Two hollow aluminium rails form the frame of a spraying drone, with hoses and cables running inside. Their open ends need closing against mud, wash water and insects.

- Opening: 24 x 51.5 mm, corners rounded by 1.5 mm, cut off square.
- The nearest screw head inside begins 5 mm from the rail's end.
- Soft rubber plugs close the holes in the rail's side through which those screws are reached. The nearest begin 3.8 mm from the end.
- Nothing may stand out beyond the end, as covers fit closely there.
- The frame's casting faces the opening, about 10 mm beyond the rail's end.
- It must stay in despite vibration, and come out by hand tools for inspection.
- No pressure. Water that gets in elsewhere drains through other holes.
- Weather, fertiliser and pesticide.
- Four per aircraft, so 2,000 a year.

With no pressure to hold, friction alone can keep the closure in. A flat rubber plug needs no screws or glue and can be prised out with a hooked pick, for which the 10 mm in front of the casting leave room.

It is cut from 4 mm EPDM sheet on a steel-rule die. The 4 mm fit flush inside the end and leave 1 mm to the screw head behind. They press 0.2 mm into the soft plugs in the rail's side, which give way. Thinner sheet would tip over more easily when pushed.

The plug measures 24.6 x 52.1 mm, 0.6 mm more than the opening each way. Die-cutting alters the plug's size by about half of that, so it is still squeezed in an opening of the stated size. But an extruded opening can itself come out some 0.3 mm too wide and 0.5 mm too high. The smallest plugs, 24.3 x 51.8 mm, would then sit loose in 24.3 x 52 mm and could shake out. So before the die is made, the openings of delivered rails must be measured, and the plug made 0.6 mm larger each way than the largest of them. The corners are rounded by 1.5 mm like the opening, because a square corner would buckle and leave a gap.

EPDM withstands sun, water, fertiliser and water-based sprays. Oils and the solvents in some pesticides swell it, so splashes of those must be washed off.

CAD program (build123d, mm):

```python
"""Rail cap. x runs across the rail, y up and z along it. The origin is the middle of the rail's outline, so the plug's own middle lies at x = 1, y = -0.75."""

from functools import cache
from build123d import *

FRAME_Z = 593
RAIL_IN = 170
RAIL_W = 30
RAIL_H = 60
RAIL_WEB = 2
RAIL_BACK = 4
RAIL_FLANGE = 3.5
RAIL_ROOF = 5
RAIL_Y = RAIL_IN + RAIL_W / 2
RUBBER_PRESS = 0.6  # added to width and height, twice what die-cutting alters them
BUNG_T = 4


def rail_hollow(more=0):
    with BuildSketch() as hollow:
        with Locations((RAIL_Y + (RAIL_BACK - RAIL_WEB) / 2, FRAME_Z + (RAIL_FLANGE - RAIL_ROOF) / 2)):
            RectangleRounded(RAIL_W - RAIL_BACK - RAIL_WEB + more, RAIL_H - RAIL_FLANGE - RAIL_ROOF + more, 1.5)
    return hollow.sketch


@cache
def make_rail_cap():
    with BuildPart() as cap:
        extrude(Pos(-RAIL_Y, -FRAME_Z) * rail_hollow(RUBBER_PRESS), BUNG_T)
    return cap.part


result = make_rail_cap()
```
